Each shoulder of a toy knight is covered by a domed plate that rides on the arm. The datum is the centre of its seat on the arm; "down" is along the socket, which leans back by 23° from the upright arm.

- Seat: a collar of 9.8 x 8.6 mm with a hexagon socket, 6.45 across flats and 8.2 deep. Two of its corners point fore and aft.
- Upper arm under the plate: about 25 mm across and 31 front to back.
- Torso: its side is 16.2 inward. A fixed barrel, 21 mm across, reaches out to 13.2 inward; its axis lies 14 down and 4.2 ahead. The plate turns round that axis with the arm, and may touch neither.
- It may not twist on the arm. It carries the toy's 5.3 N when a child picks it up by the plate, and takes knocks in falls.
- Overlapping armour bands should show. The same piece fits both arms.
- 200,000 a year.

The plate hangs on one point, so that point has to resist twist and bending. A hexagon peg, 6.4 mm across flats and 8 long, does both. Lifting the toy by the rim puts 5.3 N x 26 mm = 138 N mm on it, only about 5 MPa. A 4.2 mm core keeps the peg's wall near 1.1 mm. It runs on to 4 mm above the seat and leaves 1.6 mm of ABS at the top of the dome, where the wall beside it is about 1.7. Ended at 2.5 mm, it would leave 3.1 mm there, and the dome would sink. The first mouldings must show whether the 2 mm ring round it still marks the dome.

ABS moulded in red takes knocks and cement, and needs no paint. The dome's wall is about 1.5 mm in the grooves between its upper bands, and over 3 mm through the two lowest bands, where the inside runs nearly straight so that the slide can draw. ABS as thick as that will sink there. Before the tool is cut, the outside of these two bands must come in by 0.7 mm, which leaves about 2.6 at their crowns, as in the upper bands, and 1.4 in their grooves; the first mouldings must show whether the crowns or the upright ribs still sink. The model still has these two bands at over 3 mm, without this change. The dome reaches about 26 mm outward but only about 15 inward, where the torso's side begins at 16.2. The bands fan out and curl under at the rim, and upright ribs run toward the neck.

Each half, front and back, mirrors the other, medallions included, so one piece turned round fits both arms.

The curled rim and the medallions leave no single direction of draw. The tool parts across the bands, and a slide from below forms the inside.

The model, in CadQuery:

```python
"""Shoulder armour, drawn for the left arm: x points outward, y to the rear and z up along the peg.
The origin lies midway between the medallions, 24.4 below the centre of the seat and 2 inward of it."""

import math
import cadquery as cq

PIN_DRAFT = 0.6
ARM_X = 61
ARMOUR_AT = (59, -0.2, 219.8)
ARMOUR_R = (27.4, 22)
ARMOUR_HALF = 21
ARMOUR_RIM = 46
ARMOUR_WAIST, ARMOUR_POLE = 8, -2  # heights over the medallions of its widest line, and of the point from which the lames fan out
ARMOUR_PEG, ARMOUR_SEAT, ARMOUR_T = 6.4, 24.4, 1.2  # across flats, height over the medallions, and how far the hollow lies inside the smooth dome
ARMOUR_PEG_L = 8
ARMOUR_LAMES, ARMOUR_RIBS = (-5, 8, 22, 36, 50, 64), (-2.8, -6.3, -9.8, -14.4)  # angles at which the lames part; places between the upright ribs


def slope(degrees):
    return math.tan(math.radians(degrees))


def polar(radius, degrees):
    return radius * math.cos(math.radians(degrees)), radius * math.sin(math.radians(degrees))


def flipped(points):
    return [(-p[0], *p[1:]) for p in points[::-1]]


def peg(at, d, start, end, draft=PIN_DRAFT):
    """A round post or core pin, d across at its start."""
    tip = d - 2 * (end - start) * slope(draft)
    return cq.Workplane(obj=cq.Solid.makeCone(d / 2, tip / 2, end - start, cq.Vector(*at, start), cq.Vector(0, 0, 1)))


def stations(rows, count):
    """Sections at even steps, on curves that pass through the given rows and never overshoot them."""
    flat = [[s, *(v for p in corners for v in p)] for s, corners in rows]
    steps = [math.hypot(b[0] - a[0], max(abs(v - u) for u, v in zip(a[1:], b[1:]))) for a, b in zip(flat, flat[1:])]
    rates = [[(v - u) / h for u, v in zip(a, b)] for a, b, h in zip(flat, flat[1:], steps)]
    slopes = [rates[0], *([2 * p * q / (p + q) if p * q > 0 else 0 for p, q in zip(a, b)] for a, b in zip(rates, rates[1:])), rates[-1]]
    out = []
    for i in range(count):
        s, k = i * sum(steps) / (count - 1), 0
        while k < len(steps) - 1 and s > steps[k]:
            s, k = s - steps[k], k + 1
        t, h = s / steps[k], steps[k]
        r = [(1 + 2 * t) * (1 - t) ** 2 * a + t * (1 - t) ** 2 * h * p + t * t * (3 - 2 * t) * b + t * t * (t - 1) * h * q
             for a, b, p, q in zip(flat[k], flat[k + 1], slopes[k], slopes[k + 1])]
        out.append((r[0], [complex(u, v) for u, v in zip(r[1::2], r[2::2])]))
    return out


def grown(sections, by):
    """The sections of a skin that lies so far outside (or inside) the given one."""
    out, last, n = [], len(sections) - 1, len(sections[0][1])
    for k, (s, points) in enumerate(sections):
        (s0, before), (s1, after) = sections[max(k - 1, 0)], sections[min(k + 1, last)]
        along = [points[(i + 1) % n] - points[i - 1] for i in range(n)]
        outward = [-1j * t / abs(t) for t in along]
        flare = [((b - a) * o.conjugate()).real / (s1 - s0) for a, b, o in zip(before, after, outward)]
        shift = -by if k == 0 else by if k == last else -by * sum(f / math.hypot(1, f) for f in flare) / n
        out.append((s + shift, [p + o * (by * math.hypot(1, f) + shift * f) for p, o, f in zip(points, outward, flare)]))
    gap = lambda a, b: math.hypot(a[0] - b[0], max(abs(p - q) for p, q in zip(a[1], b[1])))
    step = gap(sections[1], sections[2]) / 2
    return [out[0], *(r for r in out[1:-1] if out[0][0] < r[0] < out[-1][0] and min(gap(r, out[0]), gap(r, out[-1])) > step), out[-1]]


def section(s, points):
    """A closed cubic curve at a height toward the viewer, drawn toward its control points."""
    start = (points[-1] + points[0]) / 2
    p = [start, *points, start]
    spots = [
        p[0],
        (3 * p[1] + 7 * p[2] + 2 * p[3]) / 12,
        *((a + 4 * b + c) / 6 for a, b, c in zip(p[2:], p[3:], p[4:-2])),
        (3 * p[-2] + 7 * p[-3] + 2 * p[-4]) / 12,
        p[-1],
    ]
    ends = [3 * (p[1] - p[0]), 3 * (p[-1] - p[-2])]
    edge = cq.Edge.makeSpline(
        [cq.Vector(q.real, -s, q.imag) for q in spots],
        tangents=[cq.Vector(t.real, 0, t.imag) for t in ends],
        parameters=[float(k) for k in range(len(spots))],
        scale=False,
    )
    return cq.Wire.assembleEdges([edge])


def tower(rows, grow=0.0, count=16):
    """A sculpted body lofted through closed rows (height, corners)."""
    wires = [section(s, points) for s, points in grown(stations(rows, count), grow)]
    return cq.Workplane(obj=cq.Solid.makeLoft(wires))


def armour(grow=0.0, ribbed=False):
    """A dome about the axis of its medallions: lames that fan out and curl under at the rim, a smooth panel, and upright ribs toward the neck."""
    (wide, high), lift = ARMOUR_R, ARMOUR_WAIST - ARMOUR_POLE
    top = lift + high

    def on_dome(angle, swell):
        full = 1 + 0.04 * math.sin(math.radians(2 * angle)) ** 2
        x, z = polar(full, angle)
        return (wide + swell) * x, lift + (high + swell) * z

    if ribbed:
        rim = [on_dome(*p) for p in ((-45, -1), (-26, -0.2), (-17, 0.1), (-11, 0.2), (-6.2, -0.3))]
        fan = [*rim, *(on_dome(*p) for a, b in zip(ARMOUR_LAMES, ARMOUR_LAMES[1:])
                       for p in ((a, -0.5), (a + 1, 0.9), (a + 3.5, 1), ((a + b) / 2 + 1.5, 0.6), (b - 1, -0.3)))]
        ribs = [(x, top + h + 0.35 * k) for k, (a, b) in enumerate(zip(ARMOUR_RIBS, ARMOUR_RIBS[1:]))
                for x, h in ((a + 0.3, -0.1), (a, 0.1), (a - 0.4, 1.5), ((a + b) / 2, 1.8), (b + 0.9, 1.4))]
        fan += [on_dome(*p) for p in ((ARMOUR_LAMES[-1], -0.5), (ARMOUR_LAMES[-1] + 1, 0.6), (ARMOUR_LAMES[-1] + 4, 0.7), (78, 0.4))]
    else:
        fan = [(26.6, -6), (26.4, 0), (26.2, 8), (26, 16), *(on_dome(a, -0.3) for a in (30, 42, 54, 66, 78))]
        ribs = [(x, top - 0.2) for x in (-3, -8, -13)]

    def row(y, size):
        scaled = [(size * x, size * z) for x, z in fan] + [(x * (0.8 + 0.2 * size), size * z) for x, z in (*ribs, (-19, top), (-24, top - 4))]
        return y, [(x, z + ARMOUR_POLE) for x, z in (*scaled, (-24, -4), (-16, -12), (0, -12))]

    half = [(-ARMOUR_HALF, 0.26), (0.8 - ARMOUR_HALF, 0.47), (-18.2, 0.68), (-14.5, 0.85), (-8.5, 0.965)]
    return tower([row(y, size) for y, size in [*half, (0, 1), *flipped(half)]], grow, count=19)


ARMOUR_SIDE, MEDALLION_Y = ARMOUR_RIM - ARMOUR_AT[0], ARMOUR_HALF - ARMOUR_T + 0.1


def under_armour(half):
    """What lies under the rim, which rises outward, and toward the torso."""
    return (
        cq.Workplane("XZ")
        .polyline([(-60, -60), (60, -60), (60, 8.4), (0, -3.6), (-5, -3.6), (ARMOUR_SIDE + 1.8, 2.4), (ARMOUR_SIDE - 0.5, 38), (-60, 38)])
        .close()
        .extrude(half, both=True)
    )


at = (ARM_X - ARMOUR_AT[0], 0)

# Hollowed round a cored hexagon peg
hollow = armour(-ARMOUR_T).cut(peg(at, ARMOUR_PEG + 1.6, ARMOUR_SEAT, 36, -PIN_DRAFT))
hexagon = (
    cq.Workplane("YX", origin=(*at, ARMOUR_SEAT))
    .polygon(6, ARMOUR_PEG / math.cos(math.pi / 6))
    .extrude(ARMOUR_PEG_L, taper=PIN_DRAFT)
    .faces("<Z")
    .edges()
    .chamfer(0.3)
)
core = peg(at, ARMOUR_PEG - 2.2, ARMOUR_SEAT - ARMOUR_PEG_L - 1, ARMOUR_SEAT + 4)  # leaves 1.6 at the top of the dome
part = armour(0, True).cut(hollow).cut(under_armour(30)).union(hexagon).cut(core)

# A slotted medallion at the front and at the back
slot = (
    cq.Workplane("XZ", origin=(0, ARMOUR_HALF + 2, 0))
    .rect(10, 1.1)
    .extrude(1.1, taper=4)
    .rotate((0, 0, 0), (0, 1, 0), -25)
)
medallion = (
    cq.Workplane("XY")
    .polyline([
        (0, MEDALLION_Y),
        (13.4 / 2, MEDALLION_Y),
        (13 / 2, ARMOUR_HALF + 0.6),
        (9.8 / 2, ARMOUR_HALF + 0.8),
        (9.4 / 2, ARMOUR_HALF + 1.5),
        (0, ARMOUR_HALF + 1.5),
    ])
    .close()
    .revolve(360, (0, 0, 0), (0, 1, 0))
    .cut(slot)
)

result = part.union(medallion).union(medallion.mirror("XZ"))
```
